Each rack ear of our 1U server carries a pull handle, so that's 8,000 a year. People draw the whole unit out of the rack by the pair. It weighs 7.5 kg with drives, and one handle may catch all of that, 75 N.

The ear is a flat plate, 1.9 mm thick and 43 high, with its back against the rack post. Two 3.1 mm holes, countersunk from behind, lie 28.6 mm apart, one above the other and centred on the ear's height. Take the line through them as datum. The rack screw sits 9 mm outboard of it at mid-height, and a driver with a 6 mm shank must reach it from the front. Nothing may stand more than 33 mm forward of the ear's face. Office air, 0 to 40 °C, bare hands.

A D-shaped loop 34 mm high and 27 deep gives a finger an opening of 23 x 22.6 mm. I mould it in black PC-ABS. It parts at its feet, and the core forms the opening and both screw holes.

The bar is 10 mm wide at the feet. Its edge lies 5 mm from the datum, which leaves 1 mm beside the driver's shank. At the front it is 4.4 mm thick. With 75 N in the middle of a 23 mm span and free ends, the moment is 435 N·mm on about 30 mm3, or 14 MPa. That is low for this plastic.

The legs are 5.4 mm thick at the foot and centred on the ear's holes. Each has a cored 2.3 mm hole, 13 deep, for a 2.9 mm tapping screw. A 13 mm countersunk screw reaches 11.1 mm in and lies flush behind the ear.

The part in OpenSCAD (millimetres):

```openscad
// Handle.

$fn = 96;

DRAFT = 0.6;
SIDES = [-1, 1];
HANDLE_W = 10;
HANDLE_H = 34;
HANDLE_REACH = 27;
HANDLE_WALL = 5.4;
HANDLE_ARCH = HANDLE_REACH - 4.4;
HANDLE_PILOT = 13;
HANDLE_SCREWS_Z = [for (s = SIDES) s * (HANDLE_H - HANDLE_WALL) / 2];
PILOT = 2.3;
eps = 0.01;

// Cored holes for tapping screws, with draft.
module pilot_holes(points, depth) {
    taper = depth * sin(DRAFT) / 2;
    rotate([90, 0, 0])
        for (p = points)
            translate([p[0], p[1], -eps])
                cylinder(h = depth + eps,
                         r1 = PILOT / 2 + taper + eps * sin(DRAFT),
                         r2 = PILOT / 2 - taper);
}

// A D, half wide to each side at y = 0, whose straight side lies beyond it.
module arch(reach, half, draft) {
    nose = half - reach * sin(draft);
    run = 2 * half; // keeps the rounded rear corners clear of y = 0
    rear = half + run * sin(draft);
    r = nose - 0.5;
    rotate([90, 0, 90])
        linear_extrude(height = 2 * HANDLE_W, center = true)
            offset(r = r) offset(delta = -r)
                polygon([[run, -rear], [run, rear], [-reach, nose], [-reach, -nose]]);
}

// Block that narrows away from y = 0.
module drafted_block(w, h, depth) {
    inset = 2 * depth * tan(DRAFT);
    rotate([90, 0, 0])
        linear_extrude(height = depth, scale = [(w - inset) / w, (h - inset) / h])
            square([w, h], center = true);
}

opening = HANDLE_H / 2 - HANDLE_WALL;

module handle() {
    difference() {
        intersection() {
            drafted_block(HANDLE_W, 2 * HANDLE_H, HANDLE_REACH + 1);
            arch(HANDLE_REACH, HANDLE_H / 2, DRAFT);
        }
        arch(HANDLE_ARCH, opening, 3);
        pilot_holes([for (z = HANDLE_SCREWS_Z) [0, z]], HANDLE_PILOT);
    }
}

handle();
```
